Design the lower half of a toy robot's right shoulder block, 100,000 a year. The datum is the upright axis on which the arm swings, at the joint with the upper half; x is outward, y backward, z up, in mm. The upper arm, 14 wide and 14 high, swings from forward to outward; its eye, 8.2 across, ends 0.05 above the joint, and the arm is hollow below that. The shoulder's shaft lies along x at y = 2, z = 0: a 6.2 square neck from x = -19.2 to -16.2, then a flange of 9.6 by 1.6. An armour plate of 7 g turns 98 degrees on a 2.5 mm pin (2.485 to 2.515) along x at y = 19.3, z = -9, and must stay where it is put; its cheeks stand at x = -4 and 6.2. Bodywork lies 17 below the joint. The upper half reaches 1 below the joint with two 4.6 spigots, at x = 0, y = 0 and at x = -10.9, y = 3; each takes a 2.6 x 8 tapping screw from below, with a 4.9 head. The arm may be pulled with 90 N.

The block has to trap a square neck and a swinging arm, so it splits through both, and this half is a plain ABS moulding with 1.6 mm walls that pulls straight down. A 2.8 mm rib has half of the square notch, and a 9.8 mm pocket behind it takes the shaft's flange, which holds the arm against a pull.

An 8.2 mm tube stands up to the joint under the arm's eye and carries it; a screw runs up through it, and a second sits near the neck. The front and outer walls are cut away for the arm, which stops against the two edges of that window.

For the armour a lug 9.2 mm wide reaches down and back. It is cored from above, so the pin is gripped in two eyes of about 2 mm. Their bore is 2.46 +0.015/-0.05 mm: always tight on the pin, which is the only brake. A core pin makes it.

The part in build123d (millimetres):

```python
"""Shoulder bottom right, in the toy's frame: the arm's axis stands at x = -50.5, y = 6, the joint lies at z = 59, and outward is -x.

It is drawn as the left one, at +x, and mirrored at the end.
"""

import math
from functools import cache
from build123d import *

WALL = 1.6
DRAFT = 1.0
RIB_DRAFT = 0.6
GAP = 0.2  # between faces that move past each other
KNURL = 0.04  # by so much the lug's eyes are smaller than the pin
LEAD = 0.4  # lead-in chamfer of pegs, spigots, pins and holes
CLEAR_D = 2.8
WELL_D = 5.4
TUBE_D = 8.2
SPIGOT_D, SPIGOT_H = 4.6, 1.0
SEAT = SPIGOT_H + WALL  # from the seam to the screw's head
PIN_D = 2.5
PIN_HEAD_D = 4.0
PIN_HOLE = PIN_D - KNURL
SEAM_Y = 8.0  # the shoulder's shaft lies at this y
ARM_X, ARM_Z = 50.5, 59.0
SWING_Y = 6.0
WING_PIN = (25.3, 50.0)  # y, z
TOP, FRONT, SIDE = "z", "y", "x"  # a sketch is drawn in (x, y), (x, z) or (y, z)


def point(view, u, v, height):
    return Vector({TOP: (u, v, height), FRONT: (u, height, v), SIDE: (height, u, v)}[view])


def rect(u0, u1, v0, v1):
    return [(u0, v0), (u1, v0), (u1, v1), (u0, v1)]


def flip(outline):
    return [(-u, *rest) for u, *rest in outline]


def shift(outline, du, dv):
    return [(u + du, v + dv, *rest) for u, v, *rest in outline]


def heading(a, b):
    length = math.dist(a[:2], b[:2])
    return (b[0] - a[0]) / length, (b[1] - a[1]) / length


def corners(outline):
    return zip(outline[-1:] + outline[:-1], outline, outline[1:] + outline[:1])


def inset(outline, by):
    """The outline moved inward. A third number at a corner is its radius."""
    turn = math.copysign(1, sum(b[0] * c[1] - b[1] * c[0] for _, b, c in corners(outline)))
    moved = []
    for a, b, c in corners(outline):
        p, q = heading(a, b), heading(b, c)
        reach = turn * by / (1 + p[0] * q[0] + p[1] * q[1])
        convex = math.copysign(1, turn * (p[0] * q[1] - p[1] * q[0]))
        moved.append((b[0] - reach * (p[1] + q[1]), b[1] + reach * (p[0] + q[0]), *(max(r - convex * by, 0.2) for r in b[2:])))
    return moved


def sketch(view, outline, height, slope=0.0):
    """The outline as a wire at that height, which rises by slope along v."""
    at = lambda u, v: point(view, u, v, height + slope * v)
    turns = []
    for a, b, c in corners(outline):
        if len(b) == 2:
            turns.append([at(*b)])
            continue
        p, q = heading(b, a), heading(b, c)
        half = math.acos(p[0] * q[0] + p[1] * q[1]) / 2
        leg, sag = b[2] / math.tan(half), b[2] / math.sin(half) - b[2]
        middle = heading((0, 0), (p[0] + q[0], p[1] + q[1]))
        turns.append([at(b[0] + k * way[0], b[1] + k * way[1]) for k, way in ((leg, p), (sag, middle), (leg, q))])
    edges = []
    for here, after in zip(turns, turns[1:] + turns[:1]):
        if len(here) == 3:
            edges.append(Edge.make_three_point_arc(*here))
        if (after[0] - here[-1]).length > 1e-6:
            edges.append(Edge.make_line(here[-1], after[0]))
    return Wire(edges)


def stack(view, outline, levels, wall=0.0, slope=0.0):
    """A loft of the outline through levels (height, inset). With a wall: the room inside it."""
    section = [(h, -by) for h, by in levels] + [(levels[-1][0], -99), (levels[0][0], -99)]
    while wall:
        moved = inset(section, wall)
        lost = [k for k in range(len(section) - 3) if sum(p * q for p, q in zip(heading(*section[k:k + 2]), heading(*moved[k:k + 2]))) < 0]
        if not lost:
            section = moved
            break
        k = lost[0]  # a bevel that is smaller than the wall has no face inside
        a, b, p, q = section[k], section[k + 1], heading(section[k - 1], section[k]), heading(section[k + 1], section[k + 2])
        run = ((b[0] - a[0]) * q[1] - (b[1] - a[1]) * q[0]) / (p[0] * q[1] - p[1] * q[0])
        section[k:k + 2] = [(a[0] + run * p[0], a[1] + run * p[1])]
    return Solid.make_loft([sketch(view, inset(outline, -by), h, slope) for h, by in section[:-2]], ruled=True)


def rise(start, end, draft, bevel):
    """Levels from start to end: a drafted wall, then a bevel (one size, or its height and its width)."""
    high, wide = bevel if isinstance(bevel, tuple) else (bevel, bevel)
    lean = (abs(end - start) - high) * math.tan(math.radians(draft))
    return [(end - math.copysign(high, end - start), lean)] + [(end, lean + wide)] * bool(high)


def pad(view, outline, start, end, draft=DRAFT, bevel=0.0, wall=0.0, slope=0.0):
    """The outline extruded from start to end, narrowing by the draft. With a wall: the room inside, open at start."""
    past = (wall + 1) * (wall > 0)
    base = (start - math.copysign(past, end - start), -past * math.tan(math.radians(draft)))
    return stack(view, outline, [base] + rise(start, end, draft, bevel), wall, slope)


def slab(view, outline, start, end, seam=None, bevel=0.0, wall=0.0):
    """The outline extruded both ways. With a seam it is widest there, and drafted toward both ends."""
    middle, draft = ((start + end) / 2, 0) if seam is None else (seam, DRAFT)
    return stack(view, outline, rise(middle, start, draft, bevel)[::-1] + [(middle, 0)] * bool(draft) + rise(middle, end, draft, bevel), wall)


def pads(view, outlines, start, end, draft=0.0, bevel=0.0):
    return [pad(view, outline, start, end, draft, bevel) for outline in outlines]


def ribs(view, outlines, tip, root):
    """Ribs that thicken from their tips toward the wall."""
    return pads(view, outlines, tip, root, -RIB_DRAFT)


def rod(view, centre, d, start, end, draft=0.0):
    """A round pad, d across at start."""
    base = Plane(point(view, *centre, start), z_dir=point(view, 0, 0, end - start))
    length = abs(end - start)
    if draft:
        return Solid.make_cone(d / 2, d / 2 - length * math.tan(math.radians(draft)), length, base)
    return Solid.make_cylinder(d / 2, length, base)


def rods(view, centres, d, start, end, draft=0.0):
    return [rod(view, centre, d, start, end, draft) for centre in centres]


def turned(section, axis=Axis.Z):
    """A section of (radius, height), revolved about z or y."""
    return Solid.revolve(Face(sketch(FRONT if axis == Axis.Z else TOP, section, 0)), 360, axis)


def spindle(view, centre, steps):
    """A round body through steps (height, diameter)."""
    section = [(0, steps[0][0]), *((d / 2, height) for height, d in steps), (0, steps[-1][0])]
    return Plane(point(view, *centre, 0), z_dir=point(view, 0, 0, 1)) * turned(section)


def pin_hole(view, centre, mouth, end, d=PIN_HOLE, headed=False):
    """A cross hole with a lead-in at its mouth; if headed, the pin's head is sunk before it. It runs on outward, as the mould's core pin does."""
    outside, wide = toward(mouth, end, -60), d + 1.5 * LEAD
    before = [(outside, PIN_HEAD_D + GAP), (mouth, PIN_HEAD_D + GAP)] if headed else [(outside, wide)]
    return spindle(view, centre, before + [(mouth, wide), (toward(mouth, end, 0.75 * LEAD), d), (end, d)])


def listed(tools):
    return [solid for tool in tools for one in (tool if isinstance(tool, list) else [tool]) for solid in one.solids()]


def join(*tools):
    add(listed(tools))


def cut(*tools):
    add(listed(tools), mode=Mode.SUBTRACT)


def halve(form, view, seam, way):
    """Adds the half of a form that lies that way from its seam."""
    add(form)
    split(bisect_by=Plane(point(view, 0, 0, seam), z_dir=point(view, 0, 0, way)))


def hollow(room, *kept):
    """Cuts the room out, and leaves ribs and bosses standing in it."""
    cut(room.cut(*listed(kept)) if kept else room)


def toward(seam, far, distance):
    return seam + math.copysign(1, far - seam) * distance


def wells(view, spots, seam, far):
    """Counterbores for the screws' heads."""
    return rods(view, spots, WELL_D, toward(seam, far, SEAT), far, -RIB_DRAFT)


def tubes(view, spots, seam, far):
    return rods(view, spots, TUBE_D, seam, far, -RIB_DRAFT)


def screw_holes(view, spots, seam, far):
    """Seats for the spigots, and clearance for the screws."""
    return rods(view, spots, SPIGOT_D + 0.1, toward(seam, far, -1), toward(seam, far, SPIGOT_H + 0.1)) + rods(view, spots, CLEAR_D, seam, toward(seam, far, SEAT + 0.5))


KEY_AF = 6.2
KEY_WALL = 2.8
KEY_FLANGE_D = 9.6
KEY_FLANGE_H = 1.6
KEY_L = KEY_WALL + GAP


def key_notch(view, centre, start, end, closing, af=KEY_AF):
    """The square hole for a keyed shaft's neck. The two shells close along u or v (0 or 1) and clamp the neck that way; at their seam it has a lead-in."""
    half = af / 2
    side = [(half + 0.05, -half), (half + 0.05, -2 * LEAD), (half + LEAD, 0), (half + 0.05, 2 * LEAD), (half + 0.05, half)]
    outline = side + flip(side[::-1])
    return pad(view, shift(outline if closing else [(v, u) for u, v in outline], *centre), start, end, 0)


TORSO_X = 30.8
SHOULDER_FACE = TORSO_X + 0.5
ARM_R = 7.0  # half the width of the upper arm
SHOULDER_IN, SHOULDER_OUT, SHOULDER_FRONT, SHOULDER_BACK, SHOULDER_H = 38.7, 61.0, -2.2, 20.5, 12.5
SHOULDER_PLAN = [(SHOULDER_IN, SHOULDER_FRONT), (56.5, SHOULDER_FRONT), (SHOULDER_OUT, 2.5), (SHOULDER_OUT, SHOULDER_BACK), (SHOULDER_IN, SHOULDER_BACK)]
SHOULDER_NECK = rect(SHOULDER_FACE, SHOULDER_IN + 4, SEAM_Y - 8, SEAM_Y + 8)
SHOULDER_SCREWS = [(ARM_X, SWING_Y), (39.6, SEAM_Y + 1)]  # the first is the post of the arm's swing
LUG_X, LUG_R = (47.0, 56.2), 3.5  # the armour plate's hinge


@cache
def shoulder_form(wall=0.0):
    with BuildPart() as form:
        join(slab(TOP, SHOULDER_PLAN, ARM_Z - SHOULDER_H, ARM_Z + SHOULDER_H, seam=ARM_Z, bevel=1.6, wall=wall))
        join(slab(TOP, SHOULDER_NECK, ARM_Z - 9.5, ARM_Z + 9.5, seam=ARM_Z, bevel=1.2, wall=wall))
    return form.part


def shoulder_lug():
    y, z = WING_PIN
    return pad(TOP, rect(LUG_X[0] - 0.1, LUG_X[1] + 0.1, 10, 40), ARM_Z, 40) & slab(SIDE, [(17, ARM_Z + 3), (y + LUG_R + 0.15, ARM_Z + 3), (y + LUG_R - 0.05, z - LUG_R, LUG_R), (17, z - LUG_R)], 40, 60)


def arm_window(far):
    """The upper arm stops against its two edges."""
    return pad(TOP, rect(ARM_X - ARM_R - 0.3, 70, -10, SWING_Y + ARM_R + 0.3), ARM_Z, toward(ARM_Z, far, ARM_R + GAP))


@cache
def shoulder_bottom_skin():
    with BuildPart() as bottom:
        halve(shoulder_form(), TOP, ARM_Z, -1)
        join(shoulder_lug())
        cut(wells(TOP, SHOULDER_SCREWS, ARM_Z, 40))
    return bottom.part


def shoulder_inside(far, *screw_ribs):
    hollow(shoulder_form(WALL), *screw_ribs, ribs(TOP, [rect(SHOULDER_FACE, SHOULDER_FACE + KEY_WALL, SHOULDER_FRONT, SHOULDER_BACK)], ARM_Z, far))
    cut(arm_window(far) - rod(TOP, SHOULDER_SCREWS[0], 2 * ARM_R - 2, 40, 80), key_notch(SIDE, (SEAM_Y, ARM_Z), SHOULDER_FACE - 1, SHOULDER_FACE + KEY_L, 1))


def lug_hole():
    return pin_hole(SIDE, WING_PIN, LUG_X[1] - 0.1, LUG_X[0] - 1)


@cache
def make_shoulder_bottom_left():
    y, z = WING_PIN
    with BuildPart() as bottom:
        add(shoulder_bottom_skin())
        shoulder_inside(40, tubes(TOP, SHOULDER_SCREWS, ARM_Z, 40))
        cut(screw_holes(TOP, SHOULDER_SCREWS, ARM_Z, 40), pad(TOP, rect(LUG_X[0] + 2, LUG_X[1] - 2, SHOULDER_BACK, y + LUG_R - WALL), ARM_Z, z - LUG_R + 2))
        cut(lug_hole())
        cut(rod(SIDE, (SEAM_Y, ARM_Z), KEY_FLANGE_D + GAP, SHOULDER_FACE + KEY_L, SHOULDER_FACE + KEY_L + KEY_FLANGE_H + 0.15))  # room for the shaft's flange
    return bottom.part


left = make_shoulder_bottom_left()

with BuildPart() as right:
    mirror(left, about=Plane.YZ)

result = right.part
```
